Around the nose of a driverless tow vehicle runs a sprung bumper, and this part is its stiff core. It carries a bought rubber sensing edge that clips on a 20 mm round bar or tube and must guard the front and both sides back to at least 120 mm. Measure back from the nose and sideways from the centre line. Two push rods meet it from behind at 60 mm to each side, their faces 3 mm ahead of the nose, each with a spigot 10 mm in diameter and 5 mm long. Two side bosses with the same spigots meet its inner side 104 mm back and 233 mm out. The body is 218 mm wide to each side, and the bumper moves back 26 mm against up to 175 N. Someone may tread on a side near its end with 800 N; the side boss then rests on the body. The yearly need is 200.

The sensing edge fixes the outside at 20 mm, so only the wall is free. I use mild steel tube with a 2.5 mm wall, which bends and welds easily.

The hard case is the foot. The arm ends 157 mm back, 53 mm behind the boss on which it rests, so 800 N gives 42 N m. The tube's section modulus is 537 mm³, which makes 79 MPa, a third of the yield. The boss's hole is in the inner wall, level with the tube's axis, where this bending stresses it least.

One length of tube with two bends makes front and arms, without a joint under the rubber. The bends have a centre-line radius of 75 mm, 3.75 times the tube's diameter. The arms run 15 mm clear of the body. Four 10.2 mm holes through the inner wall only take the spigots, which place rods and bosses for welding.

The part in build123d (millimetres):

```python
"""Bumper hoop."""

from build123d import *

SIDES = (-1, 1)  # left, right
AFT = (1, 0, 0)


def facing(origin, z, x=None):
    """A place whose z axis points along z."""
    return Plane(origin=origin, x_dir=x, z_dir=z).location


BUMPER_R = 75
BUMPER_X = -13
BUMPER_Y = 243
BUMPER_END = 157
BUMPER_TUBE = 20
BUMPER_WALL = 2.5
PLUNGER_Y = 60
PLUNGER_SOCKET = 10.2
REST_X = 104


def holes(d, depth, places, above=0):
    """Holes that go down from places."""
    with Locations(*[p * Pos(0, 0, (above - depth) / 2) for p in places]):
        Cylinder(d / 2, depth + above, mode=Mode.SUBTRACT)


RESTS = [facing((REST_X, s * (BUMPER_Y - BUMPER_TUBE / 2), 0), (0, -s, 0)) for s in SIDES]


def hoop_path(end):
    with BuildLine(mode=Mode.PRIVATE) as path:
        FilletPolyline((end, -BUMPER_Y), (BUMPER_X, -BUMPER_Y), (BUMPER_X, BUMPER_Y), (end, BUMPER_Y), radius=BUMPER_R)
    return path.line


path = hoop_path(BUMPER_END)
with BuildPart() as hoop:
    with BuildSketch(Plane((BUMPER_END, -BUMPER_Y, 0), z_dir=AFT)):
        Circle(BUMPER_TUBE / 2)
        Circle(BUMPER_TUBE / 2 - BUMPER_WALL, mode=Mode.SUBTRACT)
    sweep(path=path)
    holes(PLUNGER_SOCKET, BUMPER_TUBE / 2, [facing((BUMPER_X + BUMPER_TUBE / 2, s * PLUNGER_Y, 0), AFT) for s in SIDES])
    holes(PLUNGER_SOCKET, BUMPER_TUBE / 2, RESTS)

result = hoop.part
```
